- One of these stands on each side of a quadcopter's nose camera, holds it, and shields it from the side.
- Datum: y from the aircraft's centre, nose negative; z from the underside of the bottom plate.
- Stands between the bottom plate's upper face, z = 3, and the top plate's lower face, z = 28. Posts fix that distance; the plate must not rattle.
- Both plates have a slot for it, 2.15 by 8.75 mm, centred at y = −76. The top plate is 2.5 mm thick, and nothing may stand out of it.
- Camera: one M2 side screw at y = −84.5, z = 17.5. It clamps the camera by friction, so pilots can tilt it. Looking level, the lens reaches y = −96.5; tilted up, its lower rim reaches about y = −98.
- A printed mount passes in front of the plate's foot, up to z = 10.5. Its back is at y = −92.8 there, and the plate must stay behind it.
- Loads: an 8 g camera, and knocks.
- 2,000 a year.

The slots call for 2 mm sheet. I use 6061-T6, routed flat and anodised, with no bends, so one piece serves either side.

A tab 8.6 mm long at top and bottom drops into the slots. Each is 1.9 mm high and stays below the top plate's surface. Between the tabs' shoulders the plate is 25.08 mm high, 0.04 mm more at each end than the gap set by the posts. The top screws therefore nip it tight instead of leaving it loose. That rests on the size: routed to an ordinary ±0.1 mm, a plate can come out at 24.98 mm and rattle. So the height between the shoulders must be held to 25.08 ±0.03 mm after anodising, which leaves 0.05 mm for the posts' own error. Round reliefs of 0.8 mm radius on both sides of each tab let the shoulders seat, where the cutter would otherwise leave a fillet.

The camera's screw passes a 2.2 mm hole and draws the plate against the camera's side; that friction holds the tilt. The front edge bulges forward to about y = −96.5, level with the lens when the camera looks straight ahead, so most of the lens is covered from the side. Tilted up, the lens's lower rim reaches about 1.5 mm further forward than the plate and is open to knocks.

The model, in CadQuery:

```python
"""Camera plate. Drawn flat: its x is the aircraft's y, and its y the aircraft's z."""

import cadquery as cq

BOTTOM_T = 3
CHEEK_T = 2
LONG_STANDOFF = 25
NIP = 0.04  # the plate is this much taller than the posts at each end, so the top screws clamp it
TOP_Z = BOTTOM_T + LONG_STANDOFF
M2_HOLE = 2.2
PIVOT_Y = -84.5
PIVOT_Z = 17.5
TAB_Y = -76
TAB_L = 8.6
RELIEF_R = 0.8


def rounded(corners, thickness):
    """A plate from (x, y, corner radius)."""
    body = cq.Workplane("XY").polyline([c[:2] for c in corners]).close().extrude(thickness)
    for x, y, r in corners:
        if r:
            body = body.edges(cq.selectors.NearestToPointSelector((x, y, thickness / 2))).fillet(r)
    return body


a, b, tab, low, high = TAB_Y - TAB_L / 2, TAB_Y + TAB_L / 2, 1.9, BOTTOM_T - NIP, TOP_Z + NIP
edge = [(-90, low, 1), (a, low, 0), (a, low - tab, 0.4), (b, low - tab, 0.4), (b, low, 0), (-68, low, 1),
        (-73, 15.5, 8), (-68, high, 1), (b, high, 0), (b, high + tab, 0.4), (a, high + tab, 0.4), (a, high, 0),
        (-93, high, 5), (-98, 19, 7), (-92, 12, 3)]
reliefs = (
    cq.Workplane("XY")
    .pushPoints([(x + side * RELIEF_R, z) for x, side in ((a, -1), (b, 1)) for z in (low, high)])
    .circle(RELIEF_R)
    .extrude(CHEEK_T)
)
plate = (
    rounded(edge, CHEEK_T)
    .cut(reliefs)  # lets the tabs' shoulders seat
    .faces(">Z")
    .workplane(origin=(PIVOT_Y, PIVOT_Z, 0))
    .hole(M2_HOLE)
)

result = plate
```
